- Receives an MPO fibre plug in a transceiver's nose and holds it by its latch ridges.
- Datum: port axis; x rearward from the module's nose shoulder, in mm.
- Plug, IEC 61754-7: port 8.7 × 5.1, key slot 3.1 wide and 0.85 deep on the lower side. Ridges at both sides need catches 8.3 ahead of the ferrule face, which is at x −7.5. Drawing back the plug's sleeve must free them.
- Fibre stub: 6.4 × 2.5, passing through from behind; it has to be centred within 0.05.
- Castings: opening 12.7 × 7.9 ahead of x −8, with a groove 5.5 wide and 0.55 deep in its floor for the wall under the key slot; behind it 15 wide and 9 high. A bulkhead at x −5.8 carries a 1 mm gasket that wants 25% squeeze. Draft of 2° brings the step at x −8 to −8.17 beside the port axis, and the bulkhead to −5.64.
- The plug's spring pulls the catches forward with 12 N.
- Flame rating V-0; 0 to 70 °C.
- 200,000 a year.

Springy catches and a close port in one piece point to injection moulding, in flame-retardant PBT with 30% glass. A flange of 14.6 × 9 mm sits behind the castings' opening, which takes the plug's 12 N. Its back stands 0.75 mm from the bulkhead at its edges and follows the castings' draft, so the gasket is squeezed evenly.

The port has 0.6 mm lead-ins. Its floor closes round the stub with 0.05 mm on each side and so centres it.

Two arms reach forward to barbs that stand 0.6 mm inward, with catch faces at x −15.8. These lean 45°, so they let go once the sleeve is off the arms. Each arm tapers from 0.87 mm at its root to 0.79 at the catch. Spread by the full 0.6 mm it strains 1.5 × 0.87 × 0.6 / 7.7² = 1.3%, about half of what the material stands. Windows through the flange let the rear mould half form the catches without slides.

The part in CadQuery (millimetres):

```python
"""Receptacle."""

import math
import cadquery as cq

FERRULE_X = -7.5
CATCH = 8.3
PORT_W, PORT_H, KEY_W, KEY_H, PORT_LEAD = 8.7, 5.1, 3.1, 0.85, 0.6
STUB = (6.4, 2.5)
DRAFT = 2
PLAY = 0.1
COLLAR_X, COLLAR_W, COLLAR_H, COLLAR_R = (FERRULE_X - 0.5, FERRULE_X + 0.95), 14.6, 9.0, 1.5  # the receptacle's flange
PORT_END, STUB_FIT = FERRULE_X + 0.1, 0.05  # the port's floor closes round the stub and centres it
GUIDE_WAY_L, LATCH_ARM_H, BARB_Y, BARB_L = 5.5, 2.0, 4.25, 1.7
LATCH_ARM_Y = 4.85, 5.6, 5.8  # inside; outside at the tip and at the root
GASKET_T = 1.0
SQUEEZE = 0.25
BULKHEAD_X = COLLAR_X[1] + GASKET_T - SQUEEZE


def outline(points, depth):
    """A polygon of (x, y) or (x, y, corner radius), extruded by depth to both sides of the XY plane."""
    body = (
        cq.Workplane("XY", origin=(0, 0, -depth))
        .polyline([p[:2] for p in points])
        .close()
        .extrude(2 * depth)
    )
    for x, y, radius in (p for p in points if len(p) == 3):
        body = body.edges(cq.selectors.NearestToPointSelector((x, y, 0))).fillet(radius)
    return body


def span(u, v, radius=0):
    """A rectangle from u[0] to u[1] and from v[0] to v[1]."""
    size = abs(u[1] - u[0]), abs(v[1] - v[0])
    sketch = cq.Sketch().push([(sum(u) / 2, sum(v) / 2)]).rect(*size).reset()
    return sketch.vertices().fillet(radius).reset() if radius else sketch


def about(middle, size):
    return middle - size / 2, middle + size / 2


def both_sides(body):
    """Keeps the near half and mirrors it."""
    near = cq.Workplane("XZ").rect(60, 60).extrude(COLLAR_W)
    return body.intersect(near).mirror("XZ", union=True)


def lean(depth):
    return depth * math.tan(math.radians(DRAFT))


def across(x):
    """The plane across the port's axis at x."""
    return cq.Workplane("YZ", origin=(x, 0, 0))


def port_core():
    """The plug's room in the receptacle, about the port's axis: housing and key, each with a lead-in."""
    mouth_x = COLLAR_X[0] - GUIDE_WAY_L
    core = cq.Workplane("XY")
    for width, z, radius in [(PORT_W, about(0, PORT_H), 0.4), (KEY_W, (-PORT_H / 2 - KEY_H, 0), 0.2)]:
        for x, flare in [(PORT_END, 0.5), (mouth_x + PORT_LEAD, 45)]:
            room = across(x).placeSketch(span(about(0, width), z, radius)).extrude(mouth_x - x, taper=-flare)
            core = core.add(room) if not core.objects else core.union(room)
    return core


def catch_core():
    """The room for the plug's latch ridge, through a window in the flange."""
    catch_x, inside, back_x = FERRULE_X - CATCH, LATCH_ARM_Y[0], COLLAR_X[1] + 0.5
    # the catch faces lean 45 degrees: they let go once the plug's sleeve is drawn off the arms
    return outline(
        [(back_x, 0.75 - inside), (back_x, -inside - 0.1), (catch_x + 0.2, -inside, 0.2), (catch_x - 0.45, 0.65 - inside)],
        LATCH_ARM_H / 2 + 0.2,
    )


tip_x = FERRULE_X - CATCH - BARB_L
crown_x, foot_x = COLLAR_X[1] + lean(COLLAR_H / 2), COLLAR_X[0] - lean((COLLAR_H - LATCH_ARM_H) / 2)

body = (
    across(COLLAR_X[0])
    .placeSketch(span(about(0, COLLAR_W), about(0, COLLAR_H), COLLAR_R))
    .extrude(crown_x - COLLAR_X[0])
)

# its back follows the castings' draft, so that the gasket is squeezed evenly
back = (
    cq.Workplane("XZ")
    .polyline([
        (COLLAR_X[1], -COLLAR_H / 2),
        (BULKHEAD_X, -COLLAR_H / 2),
        (BULKHEAD_X, COLLAR_H / 2),
        (COLLAR_X[1], COLLAR_H / 2),
        (crown_x, 0),
    ])
    .close()
    .extrude(COLLAR_W)
)
body = body.cut(back)

# guide channels above and below the arms, and the roof of the key slot
for y, z in [(5.4, (1.8, 3.7)), (5.4, (-3.7, -1.8)), (2.6, (-4.4, -2.8))]:
    body = body.union(across(COLLAR_X[0]).placeSketch(span((-y, y), z, 0.4)).extrude(-GUIDE_WAY_L, taper=0.5))
body = body.cut(port_core())

# latch arm
arm = (
    across(COLLAR_X[0])
    .placeSketch(span((PLAY - COLLAR_W / 2, 0.05 - BARB_Y), about(0, LATCH_ARM_H + 0.15)))
    .extrude(tip_x - COLLAR_X[0], taper=0.5)
)
body = body.union(arm)

# its tapered back with a foot that bears on the castings' step beside the opening, and the lead-in of its barb
body = body.cut(outline(
    [(tip_x, -LATCH_ARM_Y[1]), (tip_x, -COLLAR_W / 2), (foot_x, -COLLAR_W / 2), (foot_x, -LATCH_ARM_Y[2], 0.5)],
    LATCH_ARM_H,
))
body = body.cut(outline(
    [(tip_x, -LATCH_ARM_Y[0] - 0.1), (tip_x + 1.1, 0.1 - BARB_Y), (tip_x, 0.1 - BARB_Y)],
    LATCH_ARM_H,
))
body = body.cut(catch_core())

# bore for the stub
bore = (
    across(PORT_END)
    .rect(STUB[0] + 2 * STUB_FIT, STUB[1] + 2 * STUB_FIT)
    .extrude(crown_x - PORT_END, taper=-DRAFT)
)
body = body.cut(bore)

result = both_sides(body)
```
